A gripper hangs on this shaft, and a rack turns it by 90°. With z up the shaft's axis from the rack's centre: the rack has module 0.8 teeth at 20°, its pitch line 8 mm from the axis, and pushes with 157 N at 0.5 MPa; a 10 × 22 × 6 mm bearing sits at z −17 to −11 and a 10 × 26 × 8 mm one at 26 to 34, in a housing whose bore is 23 mm between them and open at the top for fitting. The gripper's 10 mm bore starts at z −22 and is 30 mm deep, and a cap clamps it between −22 and −45 with its face 4 mm from the axis. Gripper and load pull down with 240 N at a hard stop and bend the shaft with about 4 N m; 600 a year.

A pitch radius of 8 mm at module 0.8 means 20 teeth. Their tips are 17.6 mm across, small enough to go down the 23 mm bore, so shaft and pinion can be one piece with no key. It is turned from 42CrMo4, hobbed, and ground on the bearing seats. The teeth are 12 mm wide, and 157 N loads them lightly.

Below and above the pinion the shaft is 13 mm thick, which gives each bearing a shoulder. The lower shoulder carries the 240 N downward pull.

The gripper's end is 9.98 mm across, with a flat 1 mm deep and 23 mm long. Below the flat, 5 mm stay fully round. That step stops the clamped gripper from sliding off even if its screws loosen a little. The flat is the weakest section, and 4 N m bends it to about 50 MPa.

The model, in CadQuery:

```python
"""Wrist shaft."""

import math
import cadquery as cq

LEAD_IN = 0.5
ARM_FOOT = -114
FOOT_PLATE_T = 8
PLATE_UNDER = ARM_FOOT - FOOT_PLATE_T
WRIST_Z = -156
WRIST_BOTTOM = -175
MODULE = 0.8
TEETH = 20
PINION_W = 12
PINION_R = MODULE * TEETH / 2
BACKLASH = 0.06
WRIST_SHAFT_D = 10
WRIST_LIP = 2
WRIST_SHOULDER = 13
LOWER_B = 6
UPPER_B = 8
GRIP_Z = -320
GRIP_TOP = 142
CLAMP_Z = 119
CLAMP_FLAT = 4
SHAFT_TIP = 114

WRIST_TOP, WRIST_FLOOR = PLATE_UNDER - WRIST_Z, WRIST_BOTTOM - WRIST_Z


def pinion():
    """Involute teeth at 20 degrees, one of them on +X."""
    base, tip, root = PINION_R * math.cos(math.radians(20)), PINION_R + MODULE, PINION_R - 1.25 * MODULE

    def involute(r):
        return math.tan(math.acos(base / r)) - math.acos(base / r)

    def half(r):
        return math.degrees((math.pi * MODULE / 2 - BACKLASH) / (2 * PINION_R) + involute(PINION_R) - involute(max(r, base)))

    def spot(r, angle):
        return r * math.cos(math.radians(angle)), r * math.sin(math.radians(angle))

    radii = [root, base, (base + PINION_R) / 2, PINION_R, (PINION_R + tip) / 2, tip]
    tooth = [(r, -half(r)) for r in radii] + [(r, half(r)) for r in radii[::-1]]
    outline = cq.Workplane("XY").workplane(offset=-PINION_W / 2).moveTo(*spot(*tooth[0]))
    for k in range(TEETH):
        turn = 360 * k / TEETH
        p = [spot(r, turn + angle) for r, angle in tooth]
        outline = (
            outline.lineTo(*p[1])
            .spline(p[2:6], includeCurrent=True)
            .threePointArc(spot(tip, turn), p[6])
            .spline(p[7:11], includeCurrent=True)
            .lineTo(*p[11])
            .threePointArc(spot(root, turn + 180 / TEETH), spot(root, turn + 360 / TEETH - half(root)))
        )
    return outline.close().extrude(PINION_W)


low, high, tip = WRIST_FLOOR + WRIST_LIP + LOWER_B, WRIST_TOP - UPPER_B, GRIP_Z + SHAFT_TIP - WRIST_Z
slide_r = (WRIST_SHAFT_D - 0.02) / 2
press_r = (WRIST_SHAFT_D + 0.01) / 2
shoulder_r = WRIST_SHOULDER / 2
top = WRIST_TOP - 0.2

# The (radius, z) outline of the turned shaft, with a lead-in at both ends
shaft = (
    cq.Workplane("XZ")
    .polyline([
        (0, tip),
        (slide_r - LEAD_IN, tip),
        (slide_r, tip + LEAD_IN),
        (slide_r, low - LOWER_B - 1),
        (press_r, low - LOWER_B - 1),
        (press_r, low),
        (shoulder_r, low),
        (shoulder_r, high - 0.1),
        (press_r, high - 0.1),
        (press_r, top - LEAD_IN),
        (press_r - LEAD_IN, top),
        (0, top),
    ])
    .close()
    .revolve(360, (0, 0, 0), (0, 1, 0))
)

clamp_flat = (
    cq.Workplane("XY", origin=(CLAMP_FLAT, 0, GRIP_Z + CLAMP_Z - WRIST_Z))
    .box(WRIST_SHAFT_D - CLAMP_FLAT, WRIST_SHAFT_D, GRIP_TOP - CLAMP_Z, centered=(False, True, False))
)

result = shaft.union(pinion()).cut(clamp_flat)
```
